Please design the lower side member of the base frame for a 114 kg barn robot. We need 100 a year.

Measure y rearwards from the drive axle. Two aluminium posts, 25 mm square, stand on the member at y −107.5 and 232.5. Two cross members of the same section meet its inner side at y −20 and 232.5. A flat belly plate closes the frame from below, and the wheel-drive plate lies flat against the outer side.

At the front the member butts against the rear face of a bumper wing. That face is swept 15 degrees from square and crosses the member's centreline at y −167.2. The rear end is flush with the last post, at y 245.

The drive plate pushes sideways with up to 345 N near y 0. A bumper hit pushes along the member with 300 N. The air holds ammonia and dust.

The posts and cross members are 25 mm square, so I use 25 × 25 × 2 mm square tube in 6063-T6. It welds to the aluminium posts and cross members, and needs no paint against ammonia.

The section modulus is 1,308 mm³. Suppose the 345 N fell midway between the cross members, 252.5 mm apart. It would bend the tube with 22 N m, or 17 MPa, where the tube yields at about 65 MPa beside a weld. The bumper's 300 N on 184 mm² adds under 2 MPa.

The tube is sawn to 412.2 mm along its centreline. The front is mitred by 15 degrees so that it meets the bumper wing without a gap to fill; the rear is square. There are no holes. Turned over, the same piece serves the other side of the frame.

The model, in build123d:

```python
"""Low rail. It lies along x, with its front at -x and its inner side at +y; the origin is at mid-length, 38.9 behind the drive axle."""

import math
from build123d import *

def tan(degrees):
    return math.tan(math.radians(degrees))


def polar(r, degrees, about=(0, 0)):
    return (about[0] + r * math.cos(math.radians(degrees)), about[1] + r * math.sin(math.radians(degrees)))


TUBE = 25
TUBE_WALL = 2
FRAME_X = 275
RAIL_X = FRAME_X - TUBE / 2
POST_Y = (-107.5, 232.5)
BUMPER_TIP = -290
BUMPER_L = 200
BUMPER_SWEEP = 26
WING_SWEEP = 15
STAY_Y = POST_Y[1] + TUBE / 2
CUT = Mode.SUBTRACT
ALONG_Y = Plane.XZ  # sketches in x and z
ALONG_Z = Plane.XY


def outline(points):
    """A polygon; a third number rounds that corner."""
    with BuildSketch(mode=Mode.PRIVATE) as sketch:
        with BuildLine():
            Polyline(*[p[:2] for p in points], close=True)
        make_face()
        for p in points:
            if len(p) > 2 and p[2] > 0:
                fillet(sketch.vertices().sort_by_distance((*p[:2], 0))[0], p[2])
    return sketch.sketch


def prism(along, shape, lo, hi, mode=Mode.ADD):
    """Extrudes a sketch, or the outline through a list of points, from lo to hi."""
    way = Vector(0, 1, 0) if along is ALONG_Y else along.z_dir
    sketch = outline(shape) if isinstance(shape, list) else shape
    return extrude(Pos(way * lo) * along.location * sketch, amount=hi - lo, dir=way, mode=mode)


def block(x, y, z, mode=Mode.ADD, r=0):
    """A box between pairs of coordinates; a single number is a half width. r rounds the upright edges."""
    (x0, x1), (y0, y1), (z0, z1) = (sorted(v) if isinstance(v, tuple) else (-v, v) for v in (x, y, z))
    return prism(ALONG_Z, [(x0, y0, r), (x1, y0, r), (x1, y1, r), (x0, y1, r)], z0, z1, mode)


KNEE = polar(BUMPER_L, BUMPER_SWEEP, (0, BUMPER_TIP))
LOW_RAIL_Y = (KNEE[1] + (RAIL_X - KNEE[0]) * tan(WING_SWEEP) + TUBE / 2 / math.cos(math.radians(WING_SWEEP)), STAY_Y)
length = LOW_RAIL_Y[1] - LOW_RAIL_Y[0]
start = -WING_SWEEP
end = 0

half = TUBE / 2
with BuildPart() as tube:
    prism(ALONG_Z, [(-length / 2 + y * tan(start), y) for y in (half, -half)] + [(length / 2 + y * tan(end), y) for y in (-half, half)], -half, half)
    block(length, half - TUBE_WALL, half - TUBE_WALL, CUT)

result = tube.part
```
